- A toy puppy's neck needs a decoration that reads as a studded dog collar and hides the joint between neck and trunk.
- Measure from the neck's axis, with z = 0 on the trunk's face and +z toward the head.
- Neck: a barrel of 28.3 mm radius from z = 0 to 9.2, then a shoulder of 29.8 mm radius. The collar goes on from the trunk end.
- Trunk: a notch in its face at +y, 4.2 mm wide, reaching out to 30.3 mm radius and 2.6 mm deep. The head and neck turn 10° each way; the collar must stay still.
- Toddlers pick at it: 0.34 N·m twist.
- Ears: they hang down beside the collar and turn with the head. Their inner rims come within 39.0 mm of the neck's axis, and the collar must stay inside that.
- 100,000 a year, in a bright colour that can't wear off.

Colour that can't wear off means coloured resin, so this is a red ABS moulding. The ring is 9 mm high, which leaves 0.2 mm under the neck's shoulder. Its bore has 0.25 mm of radial play on the barrel, so the neck turns inside it. The shoulder overlaps the ring's top by 1.1 mm and keeps it on.

A key of 4 × 1.2 mm reaches 1.6 mm into the trunk's notch. A twist of 0.34 N·m puts 12 N on it, or 2.4 MPa in shear.

The outside bulges to 37.5 mm radius at mid height, and six ball-shaped studs are centred in that same plane. The mould parts there, so ring and studs release both ways without slides. The studs reach 38.7 mm radius, 0.3 mm short of the ears. The ring's play on the barrel can take up most of that, so the studs mustn't stand out any further. A groove from below hollows the ring, leaving 2 mm at the bore and 1.6 mm at the lower outer edge.

CAD program (build123d, mm):

```python
"""Collar."""

import math
from functools import cache
from build123d import *

DRAFT, SKIN_DRAFT = 0.7, 1.5
NECK_FLANGE_R = 28.3
COLLAR_R, COLLAR_HIGH, STUD_R, STUDS = 37.5, 9, 3.2, 6
COLLAR_KEY = (4, 28.8, 30.2)  # width, inner radius, and outer radius before 0.2 of play comes off
HEAD = ((0, -41, 3.6), (16, -39, 3.5), (32, -33, 3.3), (40.5, -18, 3.1), (38.5, 0, 2.9), (34, 15, 2.8), (28, 29.5, 2.8), (17, 42, 2.8), (0, 47, 2.9))
FACE_APEX, FACE_HIGH = (0, -16), 36
FACE_SWELLS = ((0, 2, 60, 15, -3.5), (0, 26, 60, 19, 5.5), (0, -43, 60, 16, -7))  # bridge, forehead, chin
NOSE_Y = -16.5
NOSE_SIZE = (20.5, 12.5)
NOSE_FLOOR = 26
SLOPE, LEAN = math.tan(math.radians(DRAFT)), math.tan(math.radians(SKIN_DRAFT))
HEAD_RIM = HEAD + tuple((-x, y, n) for x, y, n in HEAD[-2:0:-1])


class Slab(BasePartObject):
    """An outline carried along z from root to tip, shrinking by the draft."""

    def __init__(self, outline, root, tip, draft=True, mode=Mode.ADD):
        face = outline.faces()[0].moved(Pos(0, 0, root))
        face = face if face.normal_at().Z * (tip - root) > 0 else -face
        super().__init__(Solid.extrude_taper(face, (0, 0, tip - root), DRAFT) if draft else Solid.extrude(face, (0, 0, tip - root)), mode=mode)


class Rib(Slab):
    """A rectangular rib or notch along z with these sides at its tip."""

    def __init__(self, x0, x1, y0, y1, root, tip, draft=True, mode=Mode.ADD):
        g = SLOPE * abs(tip - root) * draft
        super().__init__(polygon([(x0 - g, y0 - g), (x1 + g, y0 - g), (x1 + g, y1 + g), (x0 - g, y1 + g)]), root, tip, draft, mode)


def polygon(points):
    return Face(Wire.make_polygon(points))


def turned(profile):
    """The solid that a profile of (radius, z) sweeps round z."""
    return Solid.revolve(polygon([(r, 0, z) for r, z in profile]), 360, Axis.Z)


def oval_slab(x, y, a, b, wide, narrow):
    """An elliptic body with these half sizes at z = narrow, drafted from z = wide."""
    grown = ((abs(wide - narrow) * SLOPE, wide), (0, narrow))
    return Solid.make_loft([Wire([Edge.make_ellipse(a + g, b + g)]).moved(Pos(x, y, z)) for g, z in grown], ruled=True)


def rings(rim, apex, high, inset=0.0, full=None, swells=(), flat=None, around=24, count=12):
    """The contours of a smooth mound over the closed outline rim (x, y, fullness: 2 is elliptic, 4 boxy), highest at apex.
    swells: (x, y, reach in x, reach in y, rise). flat: it eases into a plateau at that height. inset: so far under that skin, and from 1 below the rim."""
    centre, ease = Vector(*apex), 4
    laps = rim * 3 + rim[:1]  # the middle lap is smooth all round
    steps = [math.dist(a[:2], b[:2]) for a, b in zip(laps, laps[1:])]
    outline = Edge.make_spline([(p[0], p[1], (full or p[2]) / 1000) for p in laps], parameters=[sum(steps[:k]) for k in range(len(laps))])
    spokes = [(Vector(p.X, p.Y) - centre, 1000 * p.Z) for p in (outline @ ((1 + i / around) / 3) for i in range(around))]
    pace = math.sqrt(2 * around / sum(power for _, power in spokes))
    last = math.asin(((flat + 0.8 * ease) / high) ** (1 / pace)) if flat else math.radians(87.5)

    def point(i, t):
        spoke, power = spokes[i % around]
        p = centre + spoke * (math.sqrt(1 - t ** power) * (1 - LEAN * t * high / spoke.length))
        z = t * (high + sum(rise * math.exp(-((p.X - x) / a) ** 2 - ((p.Y - y) / b) ** 2) for x, y, a, b, rise in swells))
        return Vector(p.X, p.Y, z - max(z - flat + ease, 0) ** 2 * 0.8 / (1.8 ** 2 * ease) if flat else z)

    for j in range(count):
        t = math.sin(last * j / (count - 1)) ** pace
        ring = [point(i, t) for i in range(around)]
        normals = [(point(i + 1, t) - point(i - 1, t)).cross(point(i, t + 1e-5) - p).normalized() for i, p in enumerate(ring)]
        ring = [p - n * math.copysign(inset, normals[0].dot(ring[0] - centre)) for p, n in zip(ring, normals)]
        if j == 0:
            ring = [Vector(p.X, p.Y, -1.0 * bool(inset)) for p in ring]
        if j == count - 1:
            ring = [Vector(p.X, p.Y, flat - inset if flat else sum(q.Z for q in ring) / around) for p in ring]
        yield Wire([Edge.make_spline(ring, periodic=True, parameters=list(range(around + 1)))])


def mound(*shape, **sizes):
    return Solid.make_loft(list(rings(*shape, **sizes)))


@cache
def face(inset=0.0):
    pocket = oval_slab(0, NOSE_Y, NOSE_SIZE[0] + 0.15 + inset, NOSE_SIZE[1] + 0.15 + inset, FACE_HIGH + 6, NOSE_FLOOR - inset)
    return mound(HEAD_RIM, FACE_APEX, FACE_HIGH, inset, swells=FACE_SWELLS, around=32, count=16) - pocket


bore, middle = NECK_FLANGE_R + 0.25, COLLAR_HIGH / 2
with BuildPart() as collar:
    with BuildSketch(Plane.XZ):
        with BuildLine():
            Polyline((COLLAR_R - 1.3, 0), (bore, 0), (bore + 0.15, COLLAR_HIGH), (COLLAR_R - 3.5, COLLAR_HIGH))
            RadiusArc((COLLAR_R - 3.5, COLLAR_HIGH), (COLLAR_R, middle), 4.8)
            RadiusArc((COLLAR_R, middle), (COLLAR_R - 1.3, 0), 9)
        make_face()
    revolve(axis=Axis.Z)
    with Locations(*(Rot(0, 0, 360 * k / STUDS) * Pos(0, 2 - COLLAR_R, middle) * Rot(0, 0, 90) for k in range(STUDS))):
        Sphere(STUD_R)
    add(turned([(bore + 2, 0), (COLLAR_R - 2.9, 0), (COLLAR_R - 3.1, middle), (COLLAR_R - 4.6, COLLAR_HIGH - 2), (bore + 2.15, COLLAR_HIGH - 2)]), mode=Mode.SUBTRACT)
    Rib(-COLLAR_KEY[0] / 2, COLLAR_KEY[0] / 2, COLLAR_KEY[1], COLLAR_KEY[2] - 0.2, 0, -1.6, draft=False)

result = collar.part
```
